The last gear of a conveyor drum motor is an internal one: three standing planets turn it, and it turns the drum. Please design it from the inner face of the drum's end housing as datum.

The housing has a 77.92 mm register 3 mm high, and six M5 threads on an 88 mm circle, usable to 13 mm deep. Two M10 oil ports open in its face at 45 mm radius, midway between threads, and must drain the gearbox however the ring is fitted.

The planets have 27 teeth, module 1, 20 degrees, on a 22.5 mm orbit, and are 11.8 mm wide with their middle at 36.5 mm. Their 18-tooth sun must be geared down 4 to 1. Their carrier, 68 mm across, stands still inside. A fixed cover stands at 45 mm, and the shell's bore is 105 mm.

Starting torque is 59 Nm, in oil, and life is 20,000 hours. We make 1,500 a year.

Four to one from an 18-tooth sun needs 72 teeth. At starting each planet pushes with 59 / (3 x 0.036) = 546 N, so the teeth need a hard skin. Nitrided 42CrMo4 gives one with little distortion, which suits broached teeth that aren't ground afterwards.

The ring is turned to 100 mm outside, 2.5 mm clear of the shell. Its teeth fill only the last 13 of its 43 mm. The rest is bored 78 mm, wider than the 74.5 mm tooth roots, so the broach runs through and the same bore centres on the housing. The teeth are cut short, to a 70.4 mm tip circle, to clear the planets' root fillets.

Six screw holes are counterbored 9 mm deep, which sinks the heads away from the fixed cover and leaves 2 mm of metal to the tooth roots.

Six oil ways, 12 mm wide and 5 mm deep, cross the seating face between the screws. Any of the six fitting positions therefore opens both ports.

The part in build123d (millimetres):

```python
"""Output ring."""

import math
from build123d import *

HOUSING_IN = 36
OIL_PLUG_R = 45
OIL_WAY_W = 12
OIL_WAY_DEEP = 5
MODULE, PRESSURE_ANGLE, BACKLASH = 1, 20, 0.08
RING_TEETH = 72
RING_TIP = MODULE * (RING_TEETH - 1.6)  # short teeth clear the planets' root fillets
CELL = 13
DRIVE_D = 100
REGISTER_D = 78
BOLT_R, BOLTS, BOLT_SINK = 44, 6, 9
FIXED_CARRIER_L = 25
FIXED_CARRIER_AT = HOUSING_IN + 5
STAGE_2_AT = FIXED_CARRIER_AT + FIXED_CARRIER_L
GEAR_COVER_AT = STAGE_2_AT + CELL


class R(float):
    """A corner that is rounded; a plain number is a chamfer."""


def section(points):
    """Half section of a round piece, from corners (diameter, z) or (diameter, z, chamfer)."""
    with BuildSketch() as half:
        Polygon(*[(p[0] / 2, p[1]) for p in points], align=None)
        for d, z, size in [p for p in points if len(p) == 3]:
            (fillet if isinstance(size, R) else chamfer)(half.vertices().sort_by_distance((d / 2, z))[0], size)
    return Plane.XZ * half.face()


def polar(r, angle):
    return r * math.cos(math.radians(angle)), r * math.sin(math.radians(angle))


def spaced(count, first=0):
    return [first + 360 * i / count for i in range(count)]


def flanks(teeth, inner, outer, thicker):
    """For each tooth, its rising and its falling involute between two radii."""
    pitch, pressure = MODULE * teeth / 2, math.radians(PRESSURE_ANGLE)
    base = pitch * math.cos(pressure)
    start = max(base, inner)

    def half(r):
        roll = math.acos(base / r)
        return math.degrees((math.pi * MODULE / 2 + thicker) / 2 / pitch + math.tan(pressure) - pressure - math.tan(roll) + roll)

    radii = [start + (outer - start) * (i / 4) ** 1.5 for i in range(5)]
    side = [(inner, half(start))] * (inner < base) + [(r, half(r)) for r in radii]
    return [([polar(r, a - h) for r, h in side], [polar(r, a + h) for r, h in side[::-1]]) for a in spaced(teeth)]


def toothed(teeth):
    with BuildSketch() as outline:
        with BuildLine():
            for (up, down), (following, _) in zip(teeth, teeth[1:] + teeth[:1]):
                Spline(up)
                RadiusArc(up[-1], down[0], -math.hypot(*down[0]))
                Spline(down)
                RadiusArc(down[-1], following[0], -math.hypot(*down[-1]))
        make_face()
    return outline.face()


BOLT_PLACES = [polar(BOLT_R, a) for a in spaced(BOLTS)]
OIL_ANGLES = spaced(2, 90)
RING_GAPS = flanks(RING_TEETH, RING_TIP / 2, MODULE * (RING_TEETH / 2 + 1.25), 1.5 * BACKLASH)
OUTPUT_RING_L = GEAR_COVER_AT - HOUSING_IN
OUTPUT_RING = [(REGISTER_D, 0, 0.5), (DRIVE_D, 0, 0.5), (DRIVE_D, OUTPUT_RING_L, 0.3), (RING_TIP, OUTPUT_RING_L),
               (RING_TIP, OUTPUT_RING_L - CELL), (REGISTER_D, OUTPUT_RING_L - CELL, R(0.8))]

with BuildPart() as ring:
    revolve(section(OUTPUT_RING), Axis.Z)
    with Locations(*[(*p, OUTPUT_RING_L) for p in BOLT_PLACES]):
        CounterBoreHole(5.5 / 2, 9.5 / 2, BOLT_SINK)
    with BuildSketch(), PolarLocations(OIL_PLUG_R, BOLTS, OIL_ANGLES[0]):  # the oil plugs open into these, however the ring is put on
        Rectangle(2 * OIL_WAY_W, OIL_WAY_W)
    extrude(amount=OIL_WAY_DEEP, mode=Mode.SUBTRACT)
    extrude(toothed(RING_GAPS), OUTPUT_RING_L, mode=Mode.SUBTRACT)

result = ring.part
```
